- Carries the rotor of a 3,300 rpm servo motor and drives the load directly. Positions are behind the mounting face; minus is in front.
- Output: 16 k6, plain, ending at -40 mm, with an M5 centre hole to DIN 332.
- An optional lip seal runs on 17 mm diameter, between -2.5 and 6.2 mm. It is pushed on over the output end.
- Front bearing 20 x 47 x 14, from 8.2 to 22.2 mm. It locates the shaft, and its seal begins at 25.6 mm diameter.
- Rear bearing 15 x 35 x 11, from 106.5 to 117.5 mm. Its seal begins at 20 mm diameter.
- Rotor core, bore 22 H6, with a 3 mm ring of bore 21.98 H6 at each end: together from 35 to 91 mm, fitted from the rear without a key.
- A sensor magnet's holder sits against the rear end at 118.5 mm, on a 6.02 mm stub 7 mm long.
- Loads: 6.5 N m, and 500 N sideways at -20 mm.
- 10,000 a year; low inertia counts.

Diameters rise from both ends to one collar, so every part slides on from its own side. The collar is 25 mm: the front bearing and the core both stop against it, and it stays below the bearing's seal. A 19 mm neck does the same for the rear bearing.

Bending is worst at the end of the 17 mm seal land: 500 N x 26.7 mm gives 28 MPa. C45 needs no hardening for that. More diameter would only add inertia.

The core seat is 22.04 h6, so the bore is always at least 0.014 mm tight and needs no key. The front bearing gets m5, the rear one k6. A 1.2 mm ramp leads the seal's lip up from 16 to 17 mm.

The shaft is turned from bar. Both ends have 60° centres, the rear one at the mouth of the 6 H7 hole for the holder, so all seats are ground between centres and run true together.

The front centre is DIN 332's form D for M5: 8.1 mm sink, 5.3 mm relief down to 4 mm, and core hole to 17 mm. A plain 6.6 mm sink, cut straight into the thread, would be 1.5 mm too narrow and let the grinding centre bear on the thread's mouth. The relief keeps that mouth clear. A core hole of 15 mm would be 2 mm short.

CAD program (CadQuery, mm):

```python
"""Shaft."""

from math import radians, tan
import cadquery as cq

LEAD_IN = 0.5
TAP_DRILL = {2.5: 2.05, 3: 2.5, 4: 3.3, 5: 4.2}
DRILL_POINT, DRILL_PAST = 140, 2.5
PILOT_H = 2.8
FRONT_BEARING, FRONT_BEARING_AT = (20, 47, 14, 28.6, 25.6), 8.2  # 6204
REAR_BEARING, REAR_BEARING_AT = (15, 35, 11, 21.4, 20), 106.5  # 6202
RETAINER_AT = FRONT_BEARING_AT + FRONT_BEARING[2]
SHAFT_D, SHAFT_OUT, SHAFT_CHAMFER, SEAL_LAND_D = 16, 40, 0.8, 17
CENTRE_THREAD_L, CENTRE_CORE_L, CENTRE_SINK_D, CENTRE_RELIEF_D, CENTRE_RELIEF_L = 12.5, 17, 8.1, 5.3, 4  # DIN 332 form D for M5
SEAT_FIT, SEAT_RAMP = 0.01, 1.5  # k6 on the end and under the rear bearing, m5 under the front one
SEAL_RAMP = 1.2  # ISO 6194-1 lead-in for the seal's lip, 22 degrees
COLLAR_D, CORE_SEAT_D, NECK_D, SHAFT_END_AT = 25, 22.04, 19, 118.5
STUB_HOLE_D, STUB_HOLE_L = 6, 9
STACK_AT = 38
HUBS = 2
HUB_L = 25
CORE_END_AT = STACK_AT + HUBS * HUB_L
BALANCE_T = 3


def slope(length, angle):
    return length * tan(radians(angle))


def blind_hole(d, length, drill, past=DRILL_PAST):
    """A tapped or reamed hole from z = 0 toward -z, with the drilled hole and its point beyond."""
    point = slope(drill / 2, 90 - DRILL_POINT / 2)
    return (
        cq.Workplane("XZ")
        .polyline([(0, 0), (d / 2, 0), (d / 2, -length), (drill / 2, -length), (drill / 2, -length - past), (0, -length - past - point)])
        .close()
        .revolve(360, (0, 0), (0, 1))
    )


def shaft_steps():
    """The shaft's outline as (diameter, z): from the drive end to the collar, and from the rear end to the collar."""
    front_seat, rear_seat, core_from, core_to = FRONT_BEARING[0] + SEAT_FIT, REAR_BEARING[0] + SEAT_FIT, STACK_AT - BALANCE_T, CORE_END_AT + BALANCE_T
    front = [(SHAFT_D - 2 * SHAFT_CHAMFER, -SHAFT_OUT), (SHAFT_D + SEAT_FIT, SHAFT_CHAMFER - SHAFT_OUT), (SHAFT_D + SEAT_FIT, -PILOT_H),
             (SEAL_LAND_D, SEAL_RAMP - PILOT_H), (SEAL_LAND_D, FRONT_BEARING_AT - SEAT_RAMP), (front_seat, FRONT_BEARING_AT), (front_seat, RETAINER_AT),
             (COLLAR_D - 2 * LEAD_IN, RETAINER_AT), (COLLAR_D, RETAINER_AT + LEAD_IN)]
    rear = [(rear_seat - 2 * LEAD_IN, SHAFT_END_AT), (rear_seat, SHAFT_END_AT - 1), (rear_seat, REAR_BEARING_AT), (NECK_D, REAR_BEARING_AT),
            (NECK_D, core_to + 2), (CORE_SEAT_D - 2 * LEAD_IN, core_to + 2), (CORE_SEAT_D, core_to + LEAD_IN), (CORE_SEAT_D, core_from), (COLLAR_D, core_from)]
    return front, rear


front, rear = shaft_steps()
centre_hole = blind_hole(5, CENTRE_THREAD_L, TAP_DRILL[5], CENTRE_CORE_L - CENTRE_THREAD_L)
stub_hole = blind_hole(STUB_HOLE_D, STUB_HOLE_L, STUB_HOLE_D - 0.2)
shaft = (
    cq.Workplane("XZ")
    .polyline([(0, -SHAFT_OUT), *[(d / 2, z) for d, z in front + rear[::-1]], (0, SHAFT_END_AT)])
    .close()
    .revolve(360, (0, 0), (0, 1))
    .cut(centre_hole.rotate((0, 0, 0), (1, 0, 0), 180).translate((0, 0, -SHAFT_OUT)))
    # The relief keeps the thread's mouth clear of the grinding centre
    .faces("<Z").workplane(origin=(0, 0, 0))
    .cskHole(CENTRE_RELIEF_D, CENTRE_SINK_D, 60, CENTRE_RELIEF_L)
    .cut(stub_hole.translate((0, 0, SHAFT_END_AT)))
    .faces(">Z").workplane(origin=(0, 0, 0))
    .cskHole(2, STUB_HOLE_D + 2 * LEAD_IN, 60, 5)
)

result = shaft
```
